Design the shaft of a small outrunner motor that carries a propeller at 30,000 rpm. Datum: z from the motor's mounting face, in mm.

- Two ball bearings of 4 bore lie at z 1.5 to 5.5 and 8.3 to 12.3. Their inner rings are 5.6 outside, and their outer rings 6 inside.
- The rotor's aluminium bell has a 5.1 bore from z 12.9 to 18. It is pressed on from above and must not slip down.
- A propeller with a 5 bore sits on the bell, from z 18 to 24.5. An M5 locknut 6 high clamps it.
- Under the lower bearing an O-ring, 0.8 thick when squeezed, and a 0.5 washer are held by an M2.5 × 5 screw in the shaft's end. They take the 13 N thrust.
- Propeller strikes are common.
- 6,000 a year.

Propeller strikes bend soft shafts, so this one is 420 stainless, turned, hardened and then ground on its fits.

The lower part is a 4 mm journal through both bearings. It starts at z 0.7, which leaves exactly the squeezed O-ring's 0.8 mm below the lower bearing. An M2.5 thread 5.5 mm deep takes the 4.5 mm of screw that passes the washer.

A collar of 5.6 mm fills the 0.6 mm between upper bearing and bell. It stops the bell and rests on the bearing's inner ring. Above it the press seat is 5.13 mm, so it grips the 5.1 mm bore by 0.03 mm.

The shank above is only 4.96 mm. Thread and shank therefore slip through the bell freely before the seat starts to press. The M5 thread begins at z 23, inside the propeller's hub, and ends at z 31, so the nut engages over all but the last 0.1 mm of its height. The tip has a small hole, 3 mm deep.

CAD program (build123d, mm):

```python
"""Motor shaft."""

from build123d import *

LOWER_BEARING_Z = 1.5
STATOR_H = 6
STATOR_Z = 6.3
STATOR_TOP = STATOR_Z + STATOR_H
BELL_Z = 12.9
BELL_TOP = 18
PRESS = 0.03
LEAD_IN = 0.3
SHAFT_D, SHAFT_TOP, SHAFT_COLLAR_D, JOURNAL_D, SHAFT_THREAD, SHAFT_TAP = 5, 31, 5.6, 4, 8, 5.5  # M5 propeller shaft
SHANK_D, BELL_BORE, TIP_HOLE = SHAFT_D - 0.04, 5.1, (2.05, 3)  # thread and shank pass freely through the bell's bore, ahead of the press seat
ORING_SQUEEZED = 0.8
SHAFT_Z = LOWER_BEARING_Z - ORING_SQUEEZED


def outline(corners, radius=0, plane=Plane.XY):
    """A polygon with rounded corners; a corner's third number is its own radius."""
    turning = sum(a[0] * b[1] - a[1] * b[0] for a, b in zip(corners, [*corners[1:], corners[0]]))
    with BuildSketch(plane) as shape:
        Polygon(*[c[:2] for c in corners[::1 if turning > 0 else -1]], align=None)
        for x, y, *own in corners:
            if r := own[0] if own else radius:
                fillet(shape.vertices().sort_by_distance((x, y, 0))[0], r)
    return shape.sketch


def turned(profile):
    """A half section (radius, z), to be revolved about z."""
    return outline(profile, plane=Plane.XZ)


journal, seat, r, c = JOURNAL_D / 2, (BELL_BORE + PRESS) / 2, SHANK_D / 2, LEAD_IN
lower = [(0, SHAFT_Z + SHAFT_TAP), (1.25, SHAFT_Z + SHAFT_TAP), (1.25, SHAFT_Z), (journal - c / 2, SHAFT_Z), (journal, SHAFT_Z + c), (journal, STATOR_TOP)]
upper = [(seat, BELL_Z), (seat, BELL_TOP - c), (r, BELL_TOP), (r, SHAFT_TOP - SHAFT_THREAD)]
screw = [(SHAFT_D / 2, SHAFT_TOP - SHAFT_THREAD), (SHAFT_D / 2, SHAFT_TOP - 2 * c), (SHAFT_D / 2 - 2 * c, SHAFT_TOP), (0, SHAFT_TOP)]
with BuildPart() as shaft:
    revolve(turned([*lower, (SHAFT_COLLAR_D / 2, STATOR_TOP), (SHAFT_COLLAR_D / 2, BELL_Z), *upper, *screw]), Axis.Z)
    with Locations((0, 0, SHAFT_TOP)):
        Hole(TIP_HOLE[0] / 2, TIP_HOLE[1])

result = shaft.part
```
